This is the rotating housing of a small thruster motor that runs flooded in fresh, salt or silty water at 4,500 rpm. It joins magnets, shaft and propeller. Six per vehicle, 360 a year.

Heights are from the magnet ring's outlet end, positive toward the inlet.
- Magnet ring: neodymium, 12 poles, 25.9 mm outside, 22.6 mm inside, from 0 to 12 mm; glued in. The fixed stator inside it is 22 mm across. The bell must close its magnetic circuit.
- Fixed motor base: face at +14 mm.
- Shaft: 4 mm, pressed in.
- Fixed bush flange, 9.5 mm across: face at −2.75 mm. It takes the ahead thrust of 16 N.
- Propeller: its hub slips over the bell with a 28.3 mm bore and seats at −7.5 mm. Two M3 × 6 screws, 8 mm either side of the axis, pass its 2.5 mm web. Four 4 mm flushing holes run through the hub, 9.5 mm from the axis and each 60° from the nearest screw.

Torque peaks at 0.18 N m. Silt must be able to leave, and a hose must be able to flush the inside.

The magnets need a magnetic back, which rules out aluminium and 316. Ferritic stainless 430 carries the flux and resists rust better than plain steel. A cathodic dip in epoxy protects it from sea water; the shaft hole and threads are plugged. The coat is 0.02 mm thick, as the magnet seat has only 0.05 mm a side for coat and glue.

Between a 26 mm magnet seat and the propeller's 28.3 mm bore there is room for a 28 mm outside, and so for a 1 mm wall. That is too thin for the flux: at about 0.7 T in the air gap, half of each 5.8 mm pole would send 0.7 × 2.9/1 = 2.0 T through it, and 430 saturates near 1.5 T. So the outside is 29 mm, for a 1.5 mm wall at 0.7 × 2.9/1.5 = 1.4 T. A 28.3 mm bore doesn't go over that: the propeller's designer is asked to open it to 29.3 mm, which leaves the 31.5 mm hub a wall of 1.1 mm. A shoulder at 24 mm stops the magnet ring at its height. The rim ends at +13 mm, 1 mm short of the fixed base.

The floor is 4.5 mm thick. It gives the shaft a press seat of 3.98 mm and the propeller screws 3.5 mm of thread. At 0.18 N m each screw sees 0.18/0.016 = 11 N. The floor's inside face runs 0.25 mm from the bush flange and lands on it under thrust. There the coat alone would wear through and leave bare 430 to the sea water. So a recess 10.2 mm across and 0.5 mm deep round the shaft hole takes a 316 washer of 10 × 4.1 × 0.5 mm, glued in over the coat, for the flange to run on. Coat and glue raise the washer by about 0.05 mm, which leaves 0.2 mm of the gap, and the shaft's press seat is 4 mm long.

Four 4 mm holes in the floor, clear of the screws, let silt out and a hose in.

Outside, magnet seat and shaft hole are turned in one chucking, because a 0.3 mm air gap allows little runout.

The part in OpenSCAD (millimetres):

```openscad
// Rotor bell. Coated with epoxy against sea water. Water and silt run out through its floor, and a hose flushes it there.
//
// z points to the inlet; the magnet ring's outlet end, from which the brief counts heights, lies at z = -19.

$fn = 96;
eps = 0.01;

SIDES = [1, -1];
STATOR_Z = [-19, -7];

// the wall carries the magnets' flux; the propeller's bore is to be 29.3
BELL_D = 29;
BELL_BORE = 26;
BELL_Z = [-26.5, -6];
BELL_FLOOR = -22;

// through the bell's floor and the propeller's hub
FLUSH_D = 4;
FLUSH_R = 9.5;
FLUSH_ANGLES = [60, 120, 240, 300];

SHAFT_SEAT = 3.98;

// for the 316 washer that runs on the bush flange
WASHER_SEAT_D = 10.2;
WASHER_SEAT_DEPTH = 0.5;

PROP_SCREW_R = 8;

// A half section of (radius, z) points, to revolve about z.
BELL = [
    [SHAFT_SEAT / 2, BELL_Z[0]],
    [BELL_D / 2 - 0.5, BELL_Z[0]],
    [BELL_D / 2, BELL_Z[0] + 0.5],
    [BELL_D / 2, BELL_Z[1]]
];
BELL_ROOM = [
    [BELL_BORE / 2 + 0.3, BELL_Z[1]],
    [BELL_BORE / 2, BELL_Z[1] - 0.5],
    [BELL_BORE / 2, STATOR_Z[0]],
    [BELL_BORE / 2 - 1, STATOR_Z[0]],
    [BELL_BORE / 2 - 1, BELL_FLOOR],
    [WASHER_SEAT_D / 2, BELL_FLOOR],
    [WASHER_SEAT_D / 2, BELL_FLOOR - WASHER_SEAT_DEPTH],
    [SHAFT_SEAT / 2, BELL_FLOOR - WASHER_SEAT_DEPTH]
];

module floor_hole(d, depth = 6) {
    translate([0, 0, BELL_FLOOR - depth])
        cylinder(d = d, h = depth + eps);
}

module bell() {
    difference() {
        rotate_extrude()
            polygon(concat(BELL, BELL_ROOM));

        for (s = SIDES)
            translate([s * PROP_SCREW_R, 0, 0])
                floor_hole(3);  // M3

        for (a = FLUSH_ANGLES)
            rotate([0, 0, a])
                translate([FLUSH_R, 0, 0])
                    floor_hole(FLUSH_D);
    }
}

bell();
```
